A disposable cuvette uses two of these, 1,000,000 a year, to carry pulses of up to 2.5 kV from a holder's spring contact to a liquid sample, with under 0.1 ohm on the way. With the wetted face as datum, the contact face lies 4.25 mm behind it and parallel; the sample covers an area up to 9.4 mm wide and 21.2 mm high on the first, and a spring up to 10 mm wide slides on over the lower end of the second and rests 3 to 18 mm above that end. Polycarbonate is injected round the piece while tool steel closes on both faces, which must stay bare; the plastic, 12.5 mm wide overall, has to grip the piece and seal round the wetted area.

Two parallel faces 4.25 mm apart, joined by metal and with something for plastic to grip, suggest an H section. In 6063-T6 it can be extruded, drawn to size and sawn, which suits a million a year far better than milling. It is not anodised, as that would insulate it.

Both plates are 1.2 mm thick and the web is 2.2 mm. The channels between them, 1.85 mm wide, fill with plastic and lock the piece in. The working plate is 11 mm wide, so the plastic overlaps the wetted face by 0.8 to 1.0 mm at each edge and still has about 0.7 mm outside it. The length of 22 mm adds 0.8 mm below the sample for the same seal.

The contact plate is 11.9 mm wide to take the spring, and its ends are rounded by 0.3 mm to lead the spring on. Corners have a 0.4 mm radius against cracks in the plastic, except the contact plate's back corners, which stay square to shut off the melt.

The model, in FreeCAD:

```python
"""Electrode."""

import math

import FreeCAD as App
import Part
from FreeCAD import Vector

CUVETTE_W = 12.5  # over the contact plates and over the side walls: the standard cuvette, for a sprung holder of 12.65 to 13
GAP = 4  # 6.25 kV/cm at 2.5 kV; about 0.8 ml lies between the working faces
ELECTRODE_L = 22
PLATE_T = 1.2
CONTACT_W = 11.9  # outer plate, which stands proud of the plastic for the holder's spring
WORKING_W = 11  # inner plate, whose edges are sealed in the well's end walls, under 0.7 of plastic
WEB_T = 2.2
PROFILE_R = 0.4
END_R = 0.3  # tumbled ends of the contact plate, which lead the holder's spring onto it
SPAN = (CUVETTE_W - GAP) / 2  # working face to contact face


def electrode_section(contact_w=CONTACT_W):
    """The H section; the working face lies on y = 0. The contact plate's back corners stay square, to shut off the melt."""
    back = SPAN - PLATE_T
    half = [(WORKING_W / 2, 0), (WORKING_W / 2, PLATE_T), (WEB_T / 2, PLATE_T), (WEB_T / 2, back), (contact_w / 2, back), (contact_w / 2, SPAN)]
    points = [Vector(x, y, 0) for x, y in half + [(-x, y) for x, y in reversed(half)]]
    square = (contact_w / 2, back)

    corners = []  # start, middle and end of the arc at each corner
    for i, p in enumerate(points):
        if (abs(p.x), p.y) == square:
            corners.append((p, p, p))
            continue
        u = (points[i - 1] - p).normalize() * PROFILE_R
        v = (points[(i + 1) % len(points)] - p).normalize() * PROFILE_R
        corners.append((p + u, p + (u + v) * (1 - math.sqrt(0.5)), p + v))

    edges = []
    for i, (start, middle, end) in enumerate(corners):
        edges.append(Part.LineSegment(corners[i - 1][2], start).toShape())
        if start != end:
            edges.append(Part.Arc(start, middle, end).toShape())
    return Part.Face(Part.Wire(edges))


length = ELECTRODE_L
contact_w = CONTACT_W

section = electrode_section(contact_w)
electrode = section.extrude(Vector(0, 0, length))

# the contact face's two end edges; the fillet runs on round the plate's corners
end_edges = [e for e in electrode.Edges if abs(e.CenterOfMass.y - SPAN) < 1e-4 and abs(e.CenterOfMass.x) < 1e-4]
electrode = electrode.makeFillet(END_R, end_edges)

result = electrode
Part.show(result)
```
